Two 30 ml reagent bottles (35 mm across, 62 mm tall) and a waste jar (50 mm across, 54 mm at its rim, 50 mm tall) stand in a row on the flat metal deck of a plate reader. Hoses tug at the bottles, so a holder must keep all three upright, yet let each be lifted straight out with one hand. With the jar's axis as datum, the bottles stand to its right; an optical unit takes the deck behind y 18 wherever x is below −29, the deck ends at x 105, and the reader's cover closes the room at x 120. Spilt reagent, water and 70% ethanol reach the holder daily. One per reader, 300 a year.

The deck already carries the weight, so the holder only has to stop tipping. A raised shelf with three holes does that, with its top about 27 mm up, just over half the jar's height and a little under half the bottles'.

Spills decide the material: 1.5 mm stainless steel 304, laser cut, bent and powder coated black, so a scratch in the coat does not rust.

The holes are 36 mm for the bottles and 51 mm for the jar, 1 mm more than the body of each vessel, which lifts out without binding. The bottles stand at x 47 and 86. That leaves webs of 3 to 3.5 mm between the holes and keeps the row short.

At the left the sheet steps down to a foot with two M4 screws. The foot's rear corner is cut away from y 15 on to clear the optical unit. At the right, two legs 20 mm wide are bent down from the shelf's sides and simply stand on the deck, so that end needs no screws.

The part in CadQuery (millimetres):

```python
"""Bottle holder."""

import cadquery as cq

CLEAR = {2.5: 2.9, 3: 3.4, 4: 4.5, 6: 6.6}
SHEET = 1.5
HOLDER_X = (-33, 108)
HOLDER_W = 60
HOLDER_H = 26
HOLDER_FOOT = 16
VESSEL_D = 50
BOTTLE_D = 35
BOTTLES = [(x, 0) for x in (47, 86)]
HOLDER_LEG_X = (65, 85)  # two legs stand on the deck under its free end
HOLDER_SCREWS = [(HOLDER_X[0] - 10, y) for y in (-22, 8)]


def block(x0, x1, y0, y1, z0, z1):
    return cq.Workplane("XY", origin=(x0, y0, z0)).box(x1 - x0, y1 - y0, z1 - z0, centered=False)


def rod(places, d, low, high):
    return cq.Workplane("XY", origin=(0, 0, low)).pushPoints(places).circle(d / 2).extrude(high - low)


t, (left, right), leg = SHEET, HOLDER_X, HOLDER_W / 2 + 2 * SHEET
under, top = HOLDER_H - t / 2, HOLDER_H + t / 2

# Foot, wall and shelf, bent to an inside radius of one thickness
holder = (
    cq.Workplane("XZ")
    .moveTo(left - HOLDER_FOOT, 0)
    .lineTo(left - 1.5 * t, 0)
    .tangentArcPoint((left + t / 2, 2 * t), relative=False)
    .lineTo(left + t / 2, under - t)
    .tangentArcPoint((left + 1.5 * t, under), relative=False)
    .lineTo(right, under)
    .lineTo(right, top)
    .lineTo(left + 1.5 * t, top)
    .tangentArcPoint((left - t / 2, top - 2 * t), relative=False)
    .lineTo(left - t / 2, 2 * t)
    .tangentArcPoint((left - 1.5 * t, t), relative=False)
    .lineTo(left - HOLDER_FOOT, t)
    .close()
    .extrude(HOLDER_W / 2, both=True)
    .edges("|Z and >X")
    .fillet(6)
)

# Legs, bent down from the shelf's own sheet; drawn as one strip across it
outside = block(*HOLDER_LEG_X, -leg - t / 2, leg + t / 2, 0, top).edges("|X and >Z").fillet(2 * t)
inside = block(*HOLDER_LEG_X, -leg + t / 2, leg - t / 2, 0, under).edges("|X and >Z").fillet(t)

result = (
    holder.union(outside.cut(inside))
    .cut(block(left - HOLDER_FOOT, left + 6, 15, HOLDER_W, 0, 2 * HOLDER_H))  # clears the optical unit
    .cut(rod(BOTTLES, BOTTLE_D + 1, 0, 2 * HOLDER_H))
    .cut(rod([(0, 0)], VESSEL_D + 1, 0, 2 * HOLDER_H))
    .cut(rod(HOLDER_SCREWS, CLEAR[4], 0, t))
)
```
